The toggle pins of a casting machine must neither creep out of their links nor turn with the bush that swings on them. One small part locks each pin from outside.

- Pin: 90 mm in diameter, standing 20 mm out of the link's face. A slot is cut into one side, from the face to 9.73 mm above it, with its flat floor 36 mm from the pin's axis.
- Link, or platen lug: two M10 threads, 58 mm from the pin's axis on the slot's side, 25 mm to either side of the centre line.
- An oil tube crosses 24 mm above the link's face.
- The link's bores carry the toggle's force. The keeper sees only what friction leaves over, and the weight of a 10 kg pin.
- Fitted and removed with a key, in oil and dust.
- Quantity: 720 a year.

One flat plate can do both jobs. Its edge sits in the slot, so the pin can't move along its axis, and it lies against the slot's flat floor, so the pin can't turn.

I cut it by laser from 9.53 mm S235 sheet, which at its nominal thickness leaves 0.2 mm of play in the 9.73 mm slot. But rolled sheet can be 0.3 mm thicker or more, and such a plate doesn't go in. So I ask the pin's designer to widen the slot to 10.2 mm, counted from the link's face, and I order the sheet at no more than 10 mm thick. The pin then has about 0.7 mm of play, which does no harm, and the plate still needs no milling. The plate is 40 x 84 mm. Its front edge reaches 9 mm into the pin and is longer than the 54 mm flat, so the whole flat bears on it. Behind the screw holes 12.5 mm of plate remain.

Two 11 mm holes take M10 screws, whose play lets the edge be pushed up to the flat before they are tightened. Plate and screw heads together stand 19.5 mm high, or 20 mm with the thickest sheet, about level with the pin's end and clear of the oil tube.

CAD program (build123d, mm):

```python
"""Pin keeper."""

from functools import cache
from math import acos, sin, tan
from build123d import *

def rect(us, vs, r=0):
    """Corners of a rectangle; a single number is a half width."""
    (u0, u1), (v0, v1) = (s if isinstance(s, (tuple, list)) else (-s, s) for s in (us, vs))
    return [(u0, v0, r), (u1, v0, r), (u1, v1, r), (u0, v1, r)]


def grid(us, vs):
    return [(u, v) for u in us for v in vs]


T10 = 9.53  # nominal; sheet of up to 10 goes into a pin's slot of 10.2
CLEAR = {4: 4.5, 5: 5.5, 6: 6.6, 8: 9, 10: 11, 12: 13.5, 16: 17.5, 20: 22, 24: 26}  # ISO 273
KEEPER_AT = 58
KEEPER_EDGE = 36
KEEPER_SCREWS = (-25, 25)
BLACK = "blackened steel"
S235 = "mild steel S235"
ADD = Mode.ADD
CUT = Mode.SUBTRACT
WAYS = {"+X": (1, 0, 0), "-X": (-1, 0, 0), "+Y": (0, 1, 0), "-Y": (0, -1, 0), "+Z": (0, 0, 1), "-Z": (0, 0, -1)}
CENTRE = [(0, 0)]


def square_to(axis, level):
    return {"X": Plane.YZ.offset(level), "Y": Plane.XZ.offset(-level), "Z": Plane.XY.offset(level)}[axis]


def outline(points):
    """A face through corners (u, v) or (u, v, radius)."""
    corners = []
    for before, here, after in zip([points[-1], *points], points, [*points[1:], points[0]]):
        p = Vector(*here[:2])
        if len(here) < 3 or not here[2]:
            corners.append([p])
            continue
        a, b = (Vector(*before[:2]) - p).normalized(), (Vector(*after[:2]) - p).normalized()
        half = acos(a.dot(b)) / 2
        reach = here[2] / tan(half)
        corners.append([p + a * reach, p + (a + b).normalized() * (here[2] / sin(half) - here[2]), p + b * reach])
    edges = []
    for here, after in zip(corners, [*corners[1:], corners[0]]):
        if len(here) == 3:
            edges.append(Edge.make_three_point_arc(*here))
        if (after[0] - here[-1]).length > 1e-6:
            edges.append(Edge.make_line(here[-1], after[0]))
    return Face(Wire(edges))


def prism(axis, shape, a, b, mode=ADD):
    """Sketches a face or its corners square to the axis, and extrudes it from a to b."""
    with BuildSketch(square_to(axis, min(a, b))) as sketch:
        add(shape if isinstance(shape, Face) else outline(shape))
    extrude(sketch.sketch, amount=abs(b - a), dir=WAYS["+" + axis], mode=mode)


def boss(axis, d, a, b, places=CENTRE, mode=ADD):
    with BuildSketch(square_to(axis, min(a, b))) as sketch:
        with Locations(*places):
            Circle(d / 2)
    extrude(sketch.sketch, amount=abs(b - a), dir=WAYS["+" + axis], mode=mode)


def holes(axis, d, a, b, places=CENTRE):
    boss(axis, d, a, b, places, CUT)


PIECES = {}


def listed(name, shape, **entry):
    PIECES[name] = entry
    shape.label = name
    return shape


def piece(**entry):
    """Lists what make_pin_keeper() builds as the piece "Pin keeper"."""
    def wrap(function):
        word = function.__name__.removeprefix("make_")
        folder = {} if "bought" in entry else {"folder": word}
        return cache(lambda: listed(word.replace("_", " ").capitalize(), function(), **folder, **entry))
    return wrap


def made(material, finish, **more):
    return piece(material=material, finish=finish, **more)


def plain_plate(corners, t, *drilled):
    """A cut plate on z = 0, with (diameter, places) for its holes."""
    with BuildPart() as p:
        prism("Z", corners, 0, t)
        for d, places in drilled:
            holes("Z", d, 0, t, places)
    return p.part


@made(S235, BLACK)
def make_pin_keeper():
    return plain_plate(rect((KEEPER_EDGE, KEEPER_AT + 18), 42, 4), T10, (CLEAR[10], grid([KEEPER_AT], KEEPER_SCREWS)))


result = make_pin_keeper()
```
